A grower must be able to free a drone's arm by hand, with wet gloves, and put it back just as firmly. This part draws the arm's flange against the hull's threaded spigot. It stays on the arm when undone.

Positions along the axis, from the end of the hull's stub:
- Spigot: M45 x 1.5 from 7.5 to 18. A fixed ring of 52 ends at 3.
- A rubber ring, 42 x 1.8, sits on the spigot in a groove of 42.6, from 4.5 to 7.5. It should drag on this part.
- Arm flange: 43 across, from 18 to 21; pull on its outer face.
- Arm tube beyond it: 38 outside. Screw heads begin at 39.6, and 13 of travel back towards them is needed.

Hand torque is about 4 N m, giving some 440 N of pull. Outdoor use with grit and spray. Make 1,800 a year.

It's a union nut, turned from 6061-T6, with the grip milled afterwards and the whole anodised.

The outside is 50 by 22 long, from 4 to 26. That leaves 1 mm to the fixed ring and 13.6 to the screw heads. The lip has a bore of 38.5, which slides over the 38 tube and overlaps the 43 flange by 2.25 all round. It is 5 thick.

The thread runs only from 10.5 to 18. At a pitch of 1.5 that is five turns to undo. In front of it the bore is a plain 45.6, which leaves 1.5 for the 1.8 rubber ring: enough squeeze to drag and keep the collar from creeping. A chamfer at the mouth leads it over the rubber.

For gloves there are 28 flutes, cut 0.8 deep with a 4 mm cutter. They still leave 1.4 mm of wall over the plain bore. The nose tapers to 45 towards the arm.

The part in FreeCAD (millimetres):

```python
"""Collar."""

import FreeCAD as App
import Part
from FreeCAD import Vector

THREAD_D = 45
FLANGE_Z = 21
COLLAR_D, COLLAR_NOSE_D, COLLAR_Z, COLLAR_TAPER_Z, COLLAR_END = 50, 45, 4, 22, 26
COLLAR_FREE_D, COLLAR_LIP_D, COLLAR_THREAD = 45.6, 38.5, (10.5, 18)
FLUTES, FLUTE_D, FLUTE_DEPTH, FLUTE_Z = 28, 4, 0.8, 8
LEAD_IN = 0.5

points = [Vector(d / 2, 0, z) for d, z in [
    (COLLAR_FREE_D + 2 * LEAD_IN, COLLAR_Z), (COLLAR_D - 2 * LEAD_IN, COLLAR_Z), (COLLAR_D, COLLAR_Z + LEAD_IN),
    (COLLAR_D, COLLAR_TAPER_Z), (COLLAR_NOSE_D, COLLAR_END), (COLLAR_LIP_D, COLLAR_END), (COLLAR_LIP_D, FLANGE_Z),
    (COLLAR_FREE_D, FLANGE_Z), (COLLAR_FREE_D, COLLAR_THREAD[1]), (THREAD_D, COLLAR_THREAD[1]),
    (THREAD_D, COLLAR_THREAD[0]), (COLLAR_FREE_D, COLLAR_THREAD[0]), (COLLAR_FREE_D, COLLAR_Z + LEAD_IN)]]
profile = Part.Face(Part.makePolygon(points + points[:1]))
part = profile.revolve(Vector(0, 0, 0), Vector(0, 0, 1), 360)

flute = Part.makeCylinder(FLUTE_D / 2, COLLAR_END - FLUTE_Z,
                          Vector((COLLAR_D + FLUTE_D) / 2 - FLUTE_DEPTH, 0, FLUTE_Z))
part = part.cut([flute.rotated(Vector(0, 0, 0), Vector(0, 0, 1), i * 360 / FLUTES) for i in range(FLUTES)])

result = part.removeSplitter()
Part.show(result)
```
